Design the holder for the outboard bearing of a welding positioner's tilt pinion shaft. There is one per machine, 120 a year.

It sits on the inner face of a 12 mm arm plate, our datum. The plate has a 70 mm H7 bore in line with the shaft, and four countersunk holes for M8 × 30 screws on a radius of 53 mm, entered from outside. The bearing is a sealed 6208, 40 × 80 × 18 mm. Its far face lies 29 mm from the arm, where the pinion's hub of 54 mm meets the inner ring. A gearbox at the other end locates the shaft, so the outer ring must be free to move 2 mm toward the arm.

The radial load reaches about 8 kN. A sheet guard begins 52 mm from the arm, and a tie bar passes 92 mm from the shaft's axis.

The arm is too thin to hold an 18 mm bearing, so the seat goes into a flanged ring, turned from S355 bar.

A spigot of 69.96 mm, 8 mm long, centres it in the arm's bore, so the radial load passes into the plate by the spigot as well as by the screws. The flange is 130 mm across and 29 mm thick; the bearing lies flush with its open end. The 80 mm H7 seat is 20 mm deep, 2 mm more than the ring, which is the float.

Behind the seat the bore steps to 70 and then to 56 mm, which leaves a shoulder for the outer ring and keeps clear of the inner one. The four M8 threads run right through the flange. On their 53 mm radius they leave 9 mm of metal to the seat and 8 mm to the rim.

CAD program (build123d, mm):

```python
"""Tilt housing."""

import math
from collections import namedtuple
from build123d import *

LEAD_IN = 0.5
Round = namedtuple("Round", "start outside inside", defaults=((),))  # a turned piece: steps of (diameter, up to z)
NARROW_GROOVE = 2.3  # a groove narrower than this holds a circlip, and keeps its sharp edges
TILT_BEARING, TILT_HOUSING_L, TILT_HOUSING_SPIGOT, TILT_HOUSING_SCREWS = (40, 80, 18), 29, 70, 53  # 6208
TILT_FLOAT = 2  # the gearbox locates the shaft, and the bearing's outer ring slides in its seat
TILT_HOUSING = Round(-8, [(TILT_HOUSING_SPIGOT - 0.04, 0), (130, TILT_HOUSING_L)],
                     [(56, 8 - TILT_FLOAT), (70, TILT_HOUSING_L - TILT_BEARING[2] - TILT_FLOAT), (TILT_BEARING[1], TILT_HOUSING_L)])  # H7


def turned_line(start, steps, sign):
    """(radius, z) along one side of a turned piece, with a lead-in at each edge that stands out. sign: 1 outside, -1 inside."""
    points, low = [], start
    for k, (d, high) in enumerate(steps):
        for z, other, way in ((low, k - 1, 1), (high, k + 1, -1)):
            step = sign * (d - steps[other][0]) / 2 if 0 <= other < len(steps) else d / 2
            grooved = 0 < other < len(steps) and steps[other][1] - steps[other - 1][1] < NARROW_GROOVE
            lead = min(LEAD_IN, step) if step > 0.1 and not grooved else 0
            corner = [(d / 2 - sign * lead, z), (d / 2, z + way * lead)][::way] if lead else [(d / 2, z)]
            points += corner
        low = high
    return [p for k, p in enumerate(points) if k == 0 or math.dist(p, points[k - 1]) > 1e-6]


def half_section(piece):
    outside, end = turned_line(piece.start, piece.outside, 1), piece.outside[-1][1]
    inside = turned_line(piece.start, piece.inside, -1) if piece.inside else [(0, piece.start)]
    if not piece.inside:
        inside.append((0, end))
    elif piece.inside[-1][1] < end:  # a blind bore
        inside = inside[:-2] + [(inside[-2][0], inside[-1][1]), (0, inside[-1][1]), (0, end)]
    with BuildSketch(Plane.XZ) as section:
        Polygon(*outside, *inside[::-1], align=None)
    return section.sketch


with BuildPart() as housing:
    revolve(half_section(TILT_HOUSING), Axis.Z)
    with PolarLocations(TILT_HOUSING_SCREWS, 4, 45):
        Hole(8 / 2)  # M8

result = housing.part
```
